A turning camera head on a fire robot needs an upright housing that carries a camera pod on each side and keeps its gears and wiring dry under hose spray. Measured up from its lower end, a welded floor plate enters with a spigot 118.8 across and 4 high; two bearing bosses of 49.9, in line across the housing, are welded in at 129; and a lid's spigot of 118.9 enters 19 deep from the top at 263, with an O-ring at 248.5 and three M4 screws at 256, one to the front and the others 120° apart. The head weighs about 18 kg and sees jolts of 7 g sideways, the drive inside needs a clear width of 110, and 100 are needed a year.

Stock tube does nearly all of this. I saw 304 tube of 125 × 4 to 263 mm, and leave its outside and most of its 117 bore as they come. Stainless needs no paint in the spray, and welds to the floor and the bosses.

A stock bore is not true enough for a seal, so both ends are bored to 119: 5 deep for the floor's spigot and 20 for the lid's. That leaves a 3 mm wall. Two 50 mm holes on one line, 129 up, take the bearing bosses; the bearing seats are bored in line after welding, so the tube's own error does not matter. Three 4.5 mm holes for the lid's screws lie above the O-ring, outside the sealed space. But the O-ring, squeezed by 0.4 mm, slides past them as the lid goes in, and sharp inner edges could cut it. So each hole has a 0.5 mm chamfer on the inside, deeper than the 0.4 mm by which the ring can spring out into it.

Strength is no issue. A 7 g jolt gives 1.24 kN × 0.129 m = 160 N m at the foot, or about 5 MPa in the 3 mm wall. The wall is there for the seats and the welds.

The part in OpenSCAD (millimetres):

```openscad
// Camera column. Its lower end is at z = 102, so heights here are 102 more than those measured from that end; y points to the front.

$fn = 96;

CLEAR_M4 = 4.5;

COLUMN_D = 125;
COLUMN_BORE = 117;
POD_Z = 231;
COLUMN_SEAT = 119;
BOSS_HOLE = 50;
COLUMN_Z = [102, 365];
BORE_Z = [107, 345];
EDGE = 0.5;
LID_SCREW_Z = 358;
LID_SCREW_ANGLES = [90, 210, 330];

// Places children on the z axis with their own z pointing outward at that angle.
module radial(angle, z = 0) {
    translate([0, 0, z])
        rotate([0, 90, angle])
            children();
}

// The column's wall, with a wider seat at each end and its square outer corners chamfered.
module tube() {
    r = COLUMN_D / 2;
    bore = COLUMN_BORE / 2;
    seat = COLUMN_SEAT / 2;
    z0 = COLUMN_Z[0];
    z1 = COLUMN_Z[1];

    rotate_extrude($fn = 240)
        polygon([
            [r - EDGE, z0],
            [r, z0 + EDGE],
            [r, z1 - EDGE],
            [r - EDGE, z1],
            [seat + EDGE, z1],
            [seat, z1 - EDGE],
            [seat, BORE_Z[1]],
            [bore, BORE_Z[1]],
            [bore, BORE_Z[0]],
            [seat, BORE_Z[0]],
            [seat, z0 + EDGE],
            [seat + EDGE, z0]
        ]);
}

// Outward from the column's axis, with a 0.5 chamfer at the bore, where the lid's O-ring slides past
module lid_screw_hole() {
    start = COLUMN_SEAT / 2 - 0.5;

    translate([0, 0, start]) {
        cylinder(d1 = CLEAR_M4 + 2, d2 = CLEAR_M4, h = 1);
        cylinder(d = CLEAR_M4, h = COLUMN_D - start);
    }
}

difference() {
    tube();

    radial(0, POD_Z)
        cylinder(d = BOSS_HOLE, h = 2 * COLUMN_D, center = true);

    for (angle = LID_SCREW_ANGLES)
        radial(angle, LID_SCREW_Z)
            lid_screw_hole();
}
```
